- Air for a diesel engine, up to 0.5 kg/s, enters its air cleaner from above through this neck, which also carries the rain cap.
- Below: a horizontal drum, 416 mm across outside, of 1.5 mm steel sheet, with a 197 mm opening in its crown. Datum: the drum's axis; the neck stands upright over the opening's centre.
- Above: a bought rain cap of 3.9 kg. Its collar fits a 204 mm neck, laps it by 36 mm and is squeezed by a clip. The cap's rim, 424 mm across, then hangs 14 mm above the neck's top edge, and its crest 116 mm above that edge.
- Air reaches the cap from below, between its rim and the drum.
- The ceiling is 654 mm above the datum.
- Rain-like drips; steady engine vibration.
- We need 50 a year and have no press tools.

A short tube of 204 mm outside fits the cap's collar. It is rolled from 1.5 mm DC01, the drum's own thickness, so both edges melt evenly in the weld. The cap weighs only 38 N.

The lower edge follows the drum's round. It is laser-cut as a wave in the flat blank, about 636 mm long, and comes right when the sheet is rolled; no press tool is needed. The bore is 201 mm, 4 mm more than the drum's opening, so the neck stands on whole sheet all round.

The top is 300 mm above the drum's axis, which makes the neck 92 mm high at the crown and 118 mm at the sides. The collar takes 36 mm and leaves 56 mm below it to reach the weld. The cap's rim then hangs 106 mm over the crown: π × 424 × 106 mm is over four times the bore's area, so the air enters freely. The crest stays well under the ceiling.

At 0.5 kg/s the air moves at about 13 m/s in the bore.

CAD program (FreeCAD, mm):

```python
"""Cleaner neck."""

import math

import FreeCAD as App
import Part
from FreeCAD import Vector

CLEANER_R = 208
CLEANER_T = 1.5
NECK_D = 204
NECK_TOP = 300
BORE_R = NECK_D / 2 - CLEANER_T
POINTS = 120


def trim_edge(radius):
    """The bore's trimmed edge, carried square to the sheet out to a radius."""
    angles = [2 * math.pi * i / POINTS for i in range(POINTS + 1)]
    points = [
        Vector(
            radius * math.cos(a),
            radius * math.sin(a),
            math.sqrt(CLEANER_R**2 - (BORE_R * math.cos(a)) ** 2),
        )
        for a in angles[:-1]
    ]
    curve = Part.BSplineCurve()
    curve.interpolate(Points=points, PeriodicFlag=True, Parameters=angles)
    return curve.toShape()


def rolled(tube):
    """The sheet that is rolled to a trimmed tube's bore: its edges stand square."""
    trim = Part.makeRuledSurface(trim_edge(BORE_R - CLEANER_T), trim_edge(NECK_D / 2 + CLEANER_T))
    pieces, _ = tube.generalFuse([trim])
    return max(pieces.Solids, key=lambda solid: solid.CenterOfMass.z)


base = Vector(0, 0, 150)
tube = Part.makeCylinder(NECK_D / 2, NECK_TOP - 150, base).cut(
    Part.makeCylinder(BORE_R, NECK_TOP - 150, base)
)

result = rolled(tube)
Part.show(result)
```
